This is the middle of a hobby servo's three-part case, 19.9 x 40.7 mm and 20.4 mm high between top case and cover, clamped by four 2 mm screws at 15.2 x 36 mm. Measured from the output axis, 10.35 mm inside one end, and from the upper joint, it holds from below a 17 mm motor (axis at 19.8, face at -4.7, 5 mm boss), an 11 mm square potentiometer (axis at 0, face at -4.9, 4 mm bush), a 17 mm wide board with its top at -21 and a 5.4 x 3.4 mm grommet neck at -20.2. Above, it carries the output gear's 5.62 mm socket from +0.7 to +3.6 against 58 N, a 1.5 mm pin at 11.1 whose 15.03 mm wheel drops in to -2.8 and meets the motor's pinion, and a 1.5 mm pin at 20.3 under a hollow gear with its thrust face at +2.6; 500,000 a year, in dusty air.

Every axis has to keep its distance from the next, so one deck, 1.3 mm thick, locates them all, with gears above and electrics below. At this volume it is moulded in ABS. Draft thins the walls from about 1.3 mm at the deck to 1.0 mm at the lower joint.

The output gear runs on a hollow 5.5 mm spigot, and three gussets 1.6 mm thick carry its 58 N to the walls. A tower covers the motor's pinion and carries the far pin. It is cut back to 15.33 mm round the near pin, so the wheel drops past with 0.15 mm to spare, and the cut opens the window through which the teeth meet.

Motor and potentiometer each centre in a bore and stop on a seat. Four crush ribs stand 0.05 mm into each body and hold it without screws. Ribs reach down to the board. Stepped joints at both ends help to keep dust out.

The model, in CadQuery:

```python
"""Middle case. The origin is at the middle of its width and length, 25.4 below the upper joint; z points up, and the output axis is at y = -10."""

import cadquery as cq
from math import cos, radians, tan

CASE_W, CASE_L, CASE_R = 19.9, 40.7, 1.2  # at the upper seam
DRAFT, DEEP_DRAFT, SHORT_DRAFT = 1, 0.5, 3
WALL, SKIN = 1.05, 1.1  # sides, and floor and roof
Z_LOW_SEAM = 5.0
Z_SEAM = 25.4
RIM, TONGUE_H, SEAM_PLAY = 0.45, 0.6, 0.06  # the rebate of both seams
Z_LID_SEAT, Z_COVER_SEAT = Z_SEAM - TONGUE_H, Z_LOW_SEAM - TONGUE_H
SEAM_BREAK = 0.12  # the broken edge that marks each seam
Z_DECK = 22.3  # the floor of the gear room
LOW_INSET = (Z_SEAM - Z_LOW_SEAM) * tan(radians(DEEP_DRAFT))
LEAD_IN, INSIDE_R = 0.3, 0.3
SCREW_X = 7.6
SCREW_Y = 18
SCREW_HOLE_D = 2.25
POST_R = 2.05
POST_BLEND_R = 0.6
SCREWS = [(i * SCREW_X, j * SCREW_Y) for j in (-1, 1) for i in (-1, 1)]
WHEEL_1 = (0.3, 49, -0.5, 15.03)
CENTRES_1, CENTRES_2_3, CENTRES_4 = 8.7, 9.2, 11.1  # where the shifted teeth mesh with their backlash
Y_OUTPUT = -10
Y_LONG_PIN = Y_OUTPUT + CENTRES_4
Y_MOTOR = Y_LONG_PIN + CENTRES_1
Y_SHORT_PIN = Y_LONG_PIN + CENTRES_2_3  # beyond the motor's axis, so that its tower clears the first wheel
PIN_D = 1.5
PIN_SEAT_D = 1.52
PIN_LEAD_IN = 0.15
PIN_RIBS, PIN_RIB_D, PIN_GROOVE_D = 8, 1.46, 1.6  # the short pin's crush ribs, and the room that they give into
Z_LONG_PIN, Z_SHORT_PIN = 21.3, 25.8
WHEEL_1_H = 1.0
WHEEL_2_H = 1.5
END_PLAY, WHEEL_GAP = 0.2, 0.5  # end play and tilt together leave 0.15 of the gap between wheels
THRUST_PAD_H = 0.3
Z_GEAR_1 = Z_DECK + THRUST_PAD_H
Z_GEAR_2 = Z_GEAR_1 + WHEEL_1_H + WHEEL_GAP
Z_OUTPUT = Z_GEAR_2 + WHEEL_2_H + WHEEL_GAP
HAT_H = 4.9
HAT_WALL = 1.0
SPIGOT_FOOT_D, SPIGOT_D, SPIGOT_BORE_D, Z_SPIGOT = 6.2, 5.5, 3.5, 29.0  # the deck's boss under the output gear, whose socket has the same draft
SOCKET_BOSS_D = 3.4
MID_WALL, DECK_T = 1.35, 1.3  # the wall at the deck; draft thins it toward the cover
Z_UNDER_DECK = Z_DECK - DECK_T
TOWER_D, TOWER_CAP_D, Z_TOWER_CEILING, TOWER_GAP = 7, 4.0, 24.8, 0.15  # the gap is to the first wheel's tips, all the way up
RIB_T, RIB_R = 1.0, 0.3
GUSSET_T, GUSSET_H, GUSSET_END_H = 1.6, 3.2, 1.5  # they carry the tooth force, and the push on the horn, from the spigot to the walls
RIB_END_X, RIB_ROOT = CASE_W / 2 - 0.9, 0.2  # where ribs end inside the wall, and what draft adds at their root
BOARD_RIB_X, Y_BOARD_RIBS = 7.7, -14  # inner edge and place of the ribs that nip the board at the lead's end
CRUSH = 0.05  # by which each crush rib stands into the motor or the potentiometer
CRUSH_RIB_D, CRUSH_RIB_L, CRUSH_LEAD_L, CRUSH_LEAD_SLOPE = 1.0, 10, 2, 10
POT_SEAT_D, POT_WALL_L, POT_RIB_X, POT_RIB_L = 6.6, 8.6, 3.2, 4
MOTOR_D = 17
MOTOR_L = 16.3
MOTOR_BOSS_D = 5
Z_MOTOR, MOTOR_SEAT_D, MOTOR_PLAY = 20.7, 7.4, 0.04
POT_W = 11
Z_POT = 20.5
POT_BUSH_D, POT_BUSH_H, POT_PLAY = 4, 4.2, 0.1  # the play is at the mouth of its seat; draft closes it to 0.03
BOARD_T = 1.0
Z_BOARD = Z_MOTOR - MOTOR_L - BOARD_T
Z_LEAD = 5.2
NECK_W = 5.4
NECK_H = 3.4
NECK_R = 0.6
NECK_SQUEEZE = 0.5  # the cover presses the neck's walls together by 23%, so that they grip the lead
Y_GROMMET = -CASE_L / 2 + 0.15  # the face that bears on the end wall


def up(z):
    """A workplane at height z that faces up."""
    return cq.Workplane("XY", origin=(0, 0, z))


def down(z):
    """A workplane at height z that faces down; its y is the piece's y."""
    return cq.Workplane(cq.Plane(origin=(0, 0, z), xDir=(-1, 0, 0), normal=(0, 0, -1)))


def disc(plane, d, h, draft, *centres):
    """Round bosses or bores of height h, d across at the plane."""
    return plane.pushPoints(list(centres)).circle(d / 2).extrude(h, taper=draft)


def slab(w, l, r, *centres):
    """Rectangles with rounded corners."""
    return cq.Sketch().push(list(centres) or [(0, 0)]).rect(w, l).reset().vertices().fillet(r).reset()


def case_outline(inset=0):
    return slab(CASE_W - 2 * inset, CASE_L - 2 * inset, max(CASE_R - inset, 0.3))


def room_outline(w, l, post_r):
    """A rectangle with its corners given up to the four screw posts."""
    patches = [(i * 2 * SCREW_X, j * (SCREW_Y + SCREW_X)) for i in (-1, 1) for j in (-1, 1)]
    return (
        cq.Sketch()
        .rect(w, l)
        .push(patches)
        .rect(2 * (SCREW_X + post_r), 2 * (SCREW_X + post_r), mode="s")
        .reset()
        .vertices("not (<X or >X or <Y or >Y)")
        .fillet(post_r)
        .reset()
        .vertices("<X or >X or <Y or >Y")
        .fillet(POST_BLEND_R)
        .reset()
    )


def pocket(plane, outline, depth, draft, far_end):
    """A drafted room whose far end has rounded corners."""
    return plane.placeSketch(outline).extrude(depth, taper=draft).faces(far_end).edges().fillet(INSIDE_R)


def serrations(plane, count, root_d, tip_d):
    """Fine teeth, round at tip and root."""
    diameters = ((root_d + tip_d) / 2, tip_d, (root_d + tip_d) / 2, root_d)
    points = [
        (diameters[k % 4] / 2 * cos(radians(k * 90 / count)), diameters[k % 4] / 2 * cos(radians(90 - k * 90 / count)))
        for k in range(4 * count + 1)
    ]
    outline = plane.moveTo(*points[0])
    for k in range(0, 4 * count, 2):
        outline = outline.threePointArc(points[k + 1], points[k + 2])
    return outline.close()


def rims(part, z, d):
    """The circular edges of diameter d at height z."""
    return part.edges("%CIRCLE").filter(lambda e: abs(e.Center().z - z) < 0.01 and abs(2 * e.radius() - d) < 0.09)


def lead_in(plane, d, centre, size=LEAD_IN):
    """The countersink for the mouth of a hole of diameter d that runs along the plane's normal."""
    return disc(plane, d + 2 * size, 2 * size, 45, centre)


def gusset_end(height):
    """The corners of a gusset's section."""
    top = GUSSET_T / 2 - height * tan(radians(DRAFT))
    return [(-GUSSET_T / 2, 0), (GUSSET_T / 2, 0), (top, height), (-top, height)]


ROOM_INSET = MID_WALL - (Z_UNDER_DECK - Z_COVER_SEAT) * tan(radians(DEEP_DRAFT))  # of the inner wall, at the cover
ROOM_W, ROOM_L = CASE_W - 2 * ROOM_INSET, CASE_L - 2 * ROOM_INSET


def wall_ribs(x, y, depth):
    """A rib that hangs from the deck on each side wall, with its inner edge at x."""
    reach = RIB_END_X - x + RIB_ROOT
    centres = [(side * (RIB_END_X - reach / 2), y) for side in (-1, 1)]
    return down(Z_UNDER_DECK).placeSketch(slab(reach, RIB_T + RIB_ROOT, RIB_R, *centres)).extrude(depth, taper=DEEP_DRAFT)


def crush_ribs(centres, length, z=Z_UNDER_DECK, d=CRUSH_RIB_D, lead=CRUSH_LEAD_L):
    """Round ribs that hang from height z, each with a tapered lead-in."""
    return disc(down(z), d, length, 0, *centres).union(disc(down(z - length), d, lead, CRUSH_LEAD_SLOPE, *centres))


z_tower, z_cap = Z_TOWER_CEILING + SKIN, Z_GEAR_2 + HAT_H - HAT_WALL
z_foot, z_bush = Z_OUTPUT - END_PLAY, Z_POT + POT_BUSH_H + END_PLAY
crush_x = (MOTOR_D / 2 - CRUSH + CRUSH_RIB_D / 2) * cos(radians(45))
crush_y = POT_W / 2 - CRUSH + CRUSH_RIB_D / 2

case = (
    down(Z_SEAM)
    .placeSketch(case_outline())
    .extrude(Z_SEAM - Z_LOW_SEAM, taper=DEEP_DRAFT)
    .faces("<Z or >Z")
    .edges()
    .chamfer(SEAM_BREAK)
)

# Rebates, the rooms over and under the deck, and the grommet's notch
case = case.union(
    down(Z_LOW_SEAM).placeSketch(case_outline(LOW_INSET + RIM + SEAM_PLAY)).extrude(TONGUE_H, taper=SHORT_DRAFT)
)
case = case.cut(down(Z_SEAM).placeSketch(case_outline(RIM)).extrude(TONGUE_H, taper=SHORT_DRAFT))
gear_room = room_outline(CASE_W - 2 * WALL, CASE_L - 2 * WALL, POST_R)
case = case.cut(pocket(down(Z_LID_SEAT), gear_room, Z_LID_SEAT - Z_DECK, DRAFT, "<Z"))
motor_room = room_outline(ROOM_W, ROOM_L, POST_R)
case = case.cut(pocket(up(Z_COVER_SEAT), motor_room, Z_UNDER_DECK - Z_COVER_SEAT, DEEP_DRAFT, ">Z"))
case = case.cut(
    cq.Workplane("XZ", origin=(0, Y_GROMMET, Z_LEAD))
    .placeSketch(slab(NECK_W, NECK_H - NECK_SQUEEZE, NECK_R))
    .extrude(-MID_WALL)
)

# Screw holes, each cored from both ends
half = (Z_LID_SEAT - Z_COVER_SEAT) / 2
case = case.cut(disc(up(Z_COVER_SEAT), SCREW_HOLE_D, half, DEEP_DRAFT, *SCREWS))
case = case.cut(disc(down(Z_LID_SEAT), SCREW_HOLE_D, half, DEEP_DRAFT, *SCREWS))

# Ribs down to the board
case = case.union(wall_ribs(BOARD_RIB_X, Y_BOARD_RIBS, Z_UNDER_DECK - Z_BOARD - BOARD_T))

# The motor's pocket: four crush ribs, on two screw posts and two wall ribs, grip the can, and its face stops on a seat
case = case.union(wall_ribs(crush_x + RIB_ROOT, Y_MOTOR - crush_x, CRUSH_RIB_L + CRUSH_LEAD_L + LEAD_IN))
case = case.union(crush_ribs([(i * crush_x, Y_MOTOR + j * crush_x) for i in (-1, 1) for j in (-1, 1)], CRUSH_RIB_L))
case = case.union(disc(down(Z_UNDER_DECK), MOTOR_SEAT_D, Z_UNDER_DECK - Z_MOTOR, DRAFT, (0, Y_MOTOR)))
case = case.union(disc(down(Z_UNDER_DECK), SOCKET_BOSS_D, Z_UNDER_DECK - Z_MOTOR, DRAFT, (0, Y_LONG_PIN)))

# The potentiometer's pocket: four crush ribs on two walls keep its square body from turning, and its face stops on a seat
walls = [(0, Y_OUTPUT + j * (crush_y + CRUSH_RIB_D / 2)) for j in (-1, 1)]
case = case.union(
    down(Z_UNDER_DECK)
    .placeSketch(slab(POT_WALL_L, RIB_T + RIB_ROOT, RIB_R, *walls))
    .extrude(POT_RIB_L + CRUSH_LEAD_L + LEAD_IN, taper=DEEP_DRAFT)
)
case = case.union(crush_ribs([(i * POT_RIB_X, Y_OUTPUT + j * crush_y) for i in (-1, 1) for j in (-1, 1)], POT_RIB_L))
case = case.union(disc(down(Z_UNDER_DECK), POT_SEAT_D, Z_UNDER_DECK - Z_POT, DRAFT, (0, Y_OUTPUT)))

# Hollow spigot for the output gear, with gussets to three walls; its bore centres the potentiometer's bush
case = case.union(disc(up(Z_DECK), SPIGOT_FOOT_D, z_foot - Z_DECK, DEEP_DRAFT, (0, Y_OUTPUT)))
case = rims(case, Z_DECK, SPIGOT_FOOT_D).fillet(INSIDE_R)
spigot = (
    disc(up(z_foot), SPIGOT_D, Z_SPIGOT - LEAD_IN - z_foot, DEEP_DRAFT, (0, Y_OUTPUT))
    .faces(">Z")
    .wires()
    .toPending()
    .extrude(LEAD_IN, taper=45)
)
case = case.union(spigot)
for (x, y), to_outside in (((1, 0), CASE_W / 2), ((-1, 0), CASE_W / 2), ((0, -1), CASE_L / 2 + Y_OUTPUT)):
    gusset = (
        cq.Workplane(cq.Plane(origin=(0, Y_OUTPUT, Z_DECK), xDir=(-y, x, 0), normal=(x, y, 0)))
        .workplane(offset=SPIGOT_D / 2)
        .polyline(gusset_end(GUSSET_H))
        .close()
        .workplane(offset=to_outside - WALL + INSIDE_R - SPIGOT_D / 2)
        .polyline(gusset_end(GUSSET_END_H))
        .close()
        .loft(ruled=True)
    )
    case = case.union(gusset)
case = case.cut(disc(up(Z_POT), POT_BUSH_D + POT_PLAY, z_bush - Z_POT, DEEP_DRAFT, (0, Y_OUTPUT)))
case = case.cut(disc(up(z_bush), SPIGOT_BORE_D, Z_SPIGOT - z_bush, DEEP_DRAFT, (0, Y_OUTPUT)))
case = case.cut(lead_in(up(Z_POT), POT_BUSH_D + POT_PLAY, (0, Y_OUTPUT)))

# Tower over the motor pinion: it carries the short pin, and is cut back so that gear 1 drops straight past it
case = case.union(disc(up(Z_DECK), TOWER_D, z_tower - Z_DECK, DRAFT, (0, Y_MOTOR)))
case = case.union(disc(up(z_tower), TOWER_CAP_D, z_cap - z_tower, DRAFT, (0, Y_SHORT_PIN)))
case = case.cut(disc(up(Z_DECK), WHEEL_1[3] + 2 * TOWER_GAP, z_cap - Z_DECK, -DEEP_DRAFT, (0, Y_LONG_PIN)))
# The bore that centres the motor's boss, and goes on up round the pinion
case = case.cut(disc(up(Z_MOTOR), MOTOR_BOSS_D + MOTOR_PLAY, Z_TOWER_CEILING - Z_MOTOR, DEEP_DRAFT, (0, Y_MOTOR)))
case = case.cut(lead_in(up(Z_MOTOR), MOTOR_BOSS_D + MOTOR_PLAY, (0, Y_MOTOR)))

# Thrust pad of gear 1, and the sockets for the pins' lower ends
case = case.union(disc(up(Z_DECK), SOCKET_BOSS_D, THRUST_PAD_H, DRAFT, (0, Y_LONG_PIN)))
case = case.cut(disc(down(Z_GEAR_1), PIN_SEAT_D, Z_GEAR_1 - Z_LONG_PIN, 0, (0, Y_LONG_PIN)))
case = rims(case, Z_GEAR_1, PIN_SEAT_D).chamfer(PIN_LEAD_IN)
mouth = down(z_cap).center(0, Y_SHORT_PIN)
case = case.cut(serrations(mouth, PIN_RIBS, PIN_RIB_D, PIN_GROOVE_D).extrude(z_cap - Z_SHORT_PIN))
case = case.cut(lead_in(down(z_cap), PIN_D, (0, Y_SHORT_PIN), size=PIN_LEAD_IN))

result = case
```
